- Insulate a small contact stud from the aluminium arm that carries it. The arm carries the return current of an ultrasonic drive, which must stay out of the contact's 10 mA circuit.
- Datum: the arm's top face, at the centre of a 4.5 mm hole through 6 mm of metal. The arm's nearest edge is 4 mm from the centre.
- Stud: shank 2.06 mm in diameter and 5 mm long, under a 3.5 mm head. The head's shoulder must sit 1 mm above the datum.
- The contact presses down on the stud with about 2 N and opens at every bond, some 300 times an hour.
- A wire is soldered to the stud's head once the stud is in place.
- Yearly need: 120.

The soldered wire settles the material. An iron on the stud heats the bush directly, and acetal would soften at about 170 °C. PEEK melts only at about 340 °C and still turns cleanly in small lots.

The body is 4.56 mm for the 4.5 mm hole, and the bore is 2 mm for the 2.06 mm shank. Both are press fits of 0.06 mm, so neither bush nor stud needs a screw or glue. But pressing the bush in closes its bore by about 0.06 mm as well, which would double the stud's press to 0.12 mm. The bore must therefore be reamed back to 2 mm in place, before the stud goes in. A chamfer at the lower end starts the bush in its hole.

The collar is 1 mm thick, which sets the stud's shoulder at the required height and takes the contact's push. At 6 mm across it reaches 1.25 mm beyond the stud's head and stays 1 mm inside the arm's edge.

The bush fills the full 6 mm of the hole. The shank ends 2 mm above its lower end, so bare metal is kept apart there too.

The part in build123d (millimetres):

```python
"""Stud bush. Keeps the contact's circuit off the arm, which carries the ultrasonic drive's return current; z = 0 is the arm's top face."""

from build123d import *

DATUM = Location((0, 0, 0))
TAIL_Z = (-4, 2)
STUD_D = 2
STUD_BUSH_D = 4.5
STUD_COLLAR = (6, 1)
PLASTIC_PRESS = 0.06


def figure(corners):
    """A flat outline through corners (u, v), or (u, v, radius) where they are rounded."""
    with BuildSketch(mode=Mode.PRIVATE) as flat:
        Polygon(*[c[:2] for c in corners], align=None)
        for u, v, radius in (c for c in corners if len(c) == 3):
            fillet(flat.vertices().sort_by_distance((u, v, 0))[0], radius)
    return flat.sketch


def turned(corners, at=DATUM, mode=Mode.ADD):
    """A body of revolution about z through corners (diameter, z), or (diameter, z, radius)."""
    section = at * (Plane.XZ * figure([(c[0] / 2, *c[1:]) for c in corners]))
    revolve(section, Axis.Z.located(at), mode=mode)


(collar, height), d, low = STUD_COLLAR, STUD_BUSH_D + PLASTIC_PRESS, TAIL_Z[0] - TAIL_Z[1]
with BuildPart() as bush:
    turned([(STUD_D, low), (d - 0.8, low), (d, low + 0.4), (d, 0), (collar, 0), (collar, height), (STUD_D, height)])

result = bush.part
```
